Four winches of a line-hung robot sit between two level plates. This hub holds both plates on the mast. Heights are from the hub's middle, angles from one winch arm.

- The mast is a 48 mm drawn tube with a 3 mm wall. It has M3 threads at heights +16 and −16, at 45, 135, 225 and 315°.
- The plates' inner faces are 90 mm apart. Each has M5 clearance holes at radius 33, at 0, 90, 180 and 270°, and takes 4 mm dowels at radius 33, at 45° and 225°.
- On the upper of a robot's two hubs, four winch leads enter the mast at height −26, at 0, 90, 180 and 270°, through grommets for 16 mm holes.
- Loops of lead pass 42 mm from the axis.
- Four lines at 250 N, rising at 50°, lift the hub with 770 N. One line at 500 N, pulling aside, twists it about the mast with 43 N·m.
- Ten a year, used outdoors.

The plates must stay parallel and 90 mm apart, so the hub is one piece. Both end faces and the bore are turned on one bar of 6061-T6, then anodised. At ten a year the chips cost less than joining flanges to a tube.

The bore is 48.3 mm, to pass a drawn tube at its largest. Eight countersunk M3 screws in two rows hold the hub on the mast. The lift puts 96 N on each, the twist 43 / (0.024 × 8) = 224 N.

The end flanges are 78 mm across and 8 mm thick, which gives the M5 screws 8 mm of thread. Between them the hub is turned down to 58 mm, a wall of 4.85 mm. The M5 holes then lie 1.5 mm clear of the neck, and one pass of the drill makes them in both flanges. The dowel holes are 3.98 mm, for a press fit.

Four 16 mm holes in the neck let the leads through to the mast. Both hubs have them, so they are one part.

The model, in build123d:

```python
"""Tier hub."""

import math
from functools import cache
from build123d import *

ARMS = (0, 90, 180, 270)
DIAGONALS = (45, 135, 225, 315)
MAST_BORE = 48.3
SLEEVE_D, SLEEVE_SEAT = 58, 28.7  # sleeves round the mast; radius at which their screw heads lie
HUB_ROWS = (-16, 16)
FORK_GAP = 90
HUB_D, HUB_FLANGE, HUB_SCREW_R, HUB_DOWEL = 78, 8, 33, (4, 12)  # two dowels line up each plate with the hub
DOWEL_ANGLE = 45
LEAD_HOLE_D = 16
HUB_LEAD_Z = -26
PITCH = {2.5: 0.45, 3: 0.5, 4: 0.7, 5: 0.8, 6: 1}
CLEAR = {2.5: 2.9, 3: 3.4, 4: 4.5, 5: 5.5, 6: 6.6}
SINK = {d: 2.24 * d for d in PITCH}  # ISO 10642
LEAD_IN = 0.5
DOWEL_PRESS = 0.02
UP = (Align.CENTER, Align.CENTER, Align.MIN)
CUT = Mode.SUBTRACT


def polar(r, angle):
    return (r * math.cos(math.radians(angle)), r * math.sin(math.radians(angle)))


def circle_of(r, count, first):
    return [polar(r, first + 360 * k / count) for k in range(count)]


def radial(angle, r, z):
    """A place on a round wall, with Z pointing outward."""
    return Rot(0, 0, angle) * Pos(r, 0, z) * Rot(0, 90, 0)


def rod(d, z0, z1, mode=Mode.ADD):
    with Locations((0, 0, z0)):
        Cylinder(d / 2, z1 - z0, align=UP, mode=mode)


def bore(d, z0, z1):
    rod(d, z0, z1, CUT)


def countersunk(d, depth, above=0):
    """A clearance hole down from the current place, with the seat of an ISO 10642 head, whose cone may run on above it."""
    bore(CLEAR[d], -depth, 0)
    with Locations((0, 0, (CLEAR[d] - SINK[d]) / 2)):
        Cone(CLEAR[d] / 2, SINK[d] / 2 + above, (SINK[d] - CLEAR[d]) / 2 + above, align=UP, mode=CUT)


def contour(*corners):
    """A turned outline from corners (diameter, z) or (diameter, z, chamfer), as (radius, z) points."""
    spots, points = [Vector(c[0] / 2, c[1]) for c in corners], []
    for k, corner in enumerate(corners):
        neighbours = (spots[k - 1], spots[(k + 1) % len(spots)]) if len(corner) > 2 else ()
        points += [spots[k] + (n - spots[k]).normalized() * corner[2] for n in neighbours] or [spots[k]]
    return [(p.X, p.Y) for p in points]


def half_section(points):
    with BuildSketch(Plane.XZ) as section:
        with BuildLine():
            Polyline(*points, close=True)
        make_face()
    return section.sketch


HUB_SCREWS = [polar(HUB_SCREW_R, a) for a in ARMS]
HUB_DOWELS = circle_of(HUB_SCREW_R, 2, DOWEL_ANGLE)
HUB_END, HUB_WAIST = FORK_GAP / 2, FORK_GAP / 2 - HUB_FLANGE
HUB_SECTION = contour((MAST_BORE, -HUB_END, LEAD_IN), (HUB_D, -HUB_END, LEAD_IN), (HUB_D, -HUB_WAIST), (SLEEVE_D, -HUB_WAIST),
                      (SLEEVE_D, HUB_WAIST), (HUB_D, HUB_WAIST), (HUB_D, HUB_END, LEAD_IN), (MAST_BORE, HUB_END, LEAD_IN))


def sleeve_screws(rows):
    with Locations(*[radial(a, SLEEVE_SEAT, z) for z in rows for a in DIAGONALS]):
        countersunk(3, 8, 1)


@cache
def make_tier_hub():
    with BuildPart() as hub:
        revolve(half_section(HUB_SECTION), Axis.Z)
        with Locations(*HUB_SCREWS):
            bore(5, -HUB_END, HUB_END)
        with Locations(*HUB_DOWELS):
            bore(HUB_DOWEL[0] - DOWEL_PRESS, -HUB_END, HUB_END)
        sleeve_screws(HUB_ROWS)
        with Locations(*[radial(a, SLEEVE_D / 2, HUB_LEAD_Z) for a in ARMS]):
            bore(LEAD_HOLE_D, -10, 0)
    return hub.part


result = make_tier_hub()
```
